- Closes the front of a welded steel hull between two tracks, and carries a lashing staple. 50 a year.
- Datum: front edge of the hull floor, at its underside; x forward, z up, y from the middle.
- Side walls: inner faces at y ±125; their front edges will be cut to your outline. Floor: 5 mm thick.
- Top: meets a cross rail whose front edge is at x -48.5, with the hull's top at z 287.
- Inside: two gearboxes side by side, of 78 mm radius about x -20, z 107, each with an oil plug up to z 230. At that radius they start at y ±41.
- Staple centre at z 117 on an upright face: nuts at y ±32 need 28 mm holes. Its outer plate has M8 screws at y ±26, 34 above and below; a 72 x 156 inner plate, 10 mm thick, has M10 at y ±24, 65 above and below.
- Staple and plate stand out 41 mm and must stay behind x 141.
- Strap pull: 5 kN, rising at 60 degrees. Step edges may rub the underside.

One folded plate can close floor, front and top without welds across the strap's load, so I cut it from 5 mm S235 and bend it three times at 5 mm inner radius. It is 250 mm wide, to fit between the walls, and is welded to them.

From the floor it runs 40 mm forward, then rises 30 mm at 45 degrees, so that a step edge slides under instead of catching. The upright face stands at x 70, which leaves 7 mm to the gearboxes; the 10 mm inner plate lies between them, with 5 mm on either side. From z 220 the plate slopes back at 30 degrees to the cross rail and passes well over the oil plugs.

The upright has about 180 mm of flat height, enough for the 156 mm inner plate. The strap pulls outward with 2.5 kN. As a strip fixed at both walls it bends with 2,500 x 250 / 8 = 78 N m, or 104 MPa, which leaves room for the couple from the staple's reach. The holes are 9, 11 and 28 mm.

The model, in OpenSCAD:

```openscad
// Nose, in the machine's coordinates: the brief's datum lies at x 684, z 54.

$fn = 96;
eps = 0.01;

CLEAR_8 = 9;
CLEAR_10 = 11;
PLATE_T = 5;
BEND_R = 5;
HULL_Y = 130;
HULL_Z0 = 54;
HULL_Z1 = 341;
BAY_Y = HULL_Y - PLATE_T;
NOSE_X = 754;
NOSE_KNEE = 274;
NOSE_SLOPE = 30;
NOSE_CHIN = 30;
NOSE_SEAM = 684;
NOSE_TOP_X = NOSE_X - (HULL_Z1 - NOSE_KNEE) / tan(NOSE_SLOPE);
NOSE_SECTION = [
    [NOSE_SEAM, HULL_Z0],
    [NOSE_X - NOSE_CHIN, HULL_Z0],
    [NOSE_X, HULL_Z0 + NOSE_CHIN],
    [NOSE_X, NOSE_KNEE],
    [NOSE_TOP_X, HULL_Z1]
];
NOSE_SCREWS = [for (y = [-24, 24], z = [106, 236]) [y, z]];
TOW_Z = 171;
TOW_SCREWS = [for (u = [-26, 26], v = [-34, 34]) [u, v]];
STAPLE_SPAN = 64;
STAPLE_NUT_ROOM = 28;
STAPLE_LEGS = [for (k = [-1, 1]) k * STAPLE_SPAN / 2];

// Unit normal to the left of the line from a to b.
function left_normal(a, b) = [a[1] - b[1], b[0] - a[0]] / norm(b - a);

// Arc of radius r about the centre c, from angle a through the angle turn.
function arc(c, r, a, turn) =
    let (steps = ceil(turn * $fn / 360))
    [for (k = [0 : steps]) c + r * [cos(a + turn * k / steps), sin(a + turn * k / steps)]];

// Line at a depth left of the outside line, its left-hand bends rounded to
// radius bend - depth.
function bent_line(points, depth, bend) =
    let (
        last = len(points) - 1,
        normals = [for (i = [0 : last - 1]) left_normal(points[i], points[i + 1])]
    )
    concat(
        [points[0] + depth * normals[0]],
        [for (i = [1 : last - 1])
            let (
                m = normals[i - 1],
                n = normals[i],
                c = points[i] + (m + n) * (bend / (1 + m * n))
            )
            each arc(c, bend - depth, atan2(-m[1], -m[0]), acos(m * n))],
        [points[last] + depth * normals[last - 1]]
    );

// Sheet of thickness t to the left of the outside line, bent at inner radius r.
module bent_section(outside, t, r) {
    inside = bent_line(outside, t, r + t);
    polygon(concat(
        bent_line(outside, 0, r + t),
        [for (i = [len(inside) - 1 : -1 : 0]) inside[i]]
    ));
}

module face_holes() {
    for (p = NOSE_SCREWS)
        translate(p) circle(d = CLEAR_10);
    for (u = STAPLE_LEGS)
        translate([u, TOW_Z]) circle(d = STAPLE_NUT_ROOM);
    for (p = TOW_SCREWS)
        translate([p[0], TOW_Z + p[1]]) circle(d = CLEAR_8);
}

module nose() {
    difference() {
        rotate([90, 0, 0])
            linear_extrude(height = 2 * BAY_Y, center = true)
                bent_section(NOSE_SECTION, PLATE_T, BEND_R);
        translate([NOSE_X - PLATE_T - eps, 0, 0])
            rotate([90, 0, 90])
                linear_extrude(height = PLATE_T + 2 * eps)
                    face_holes();
    }
}

nose();
```
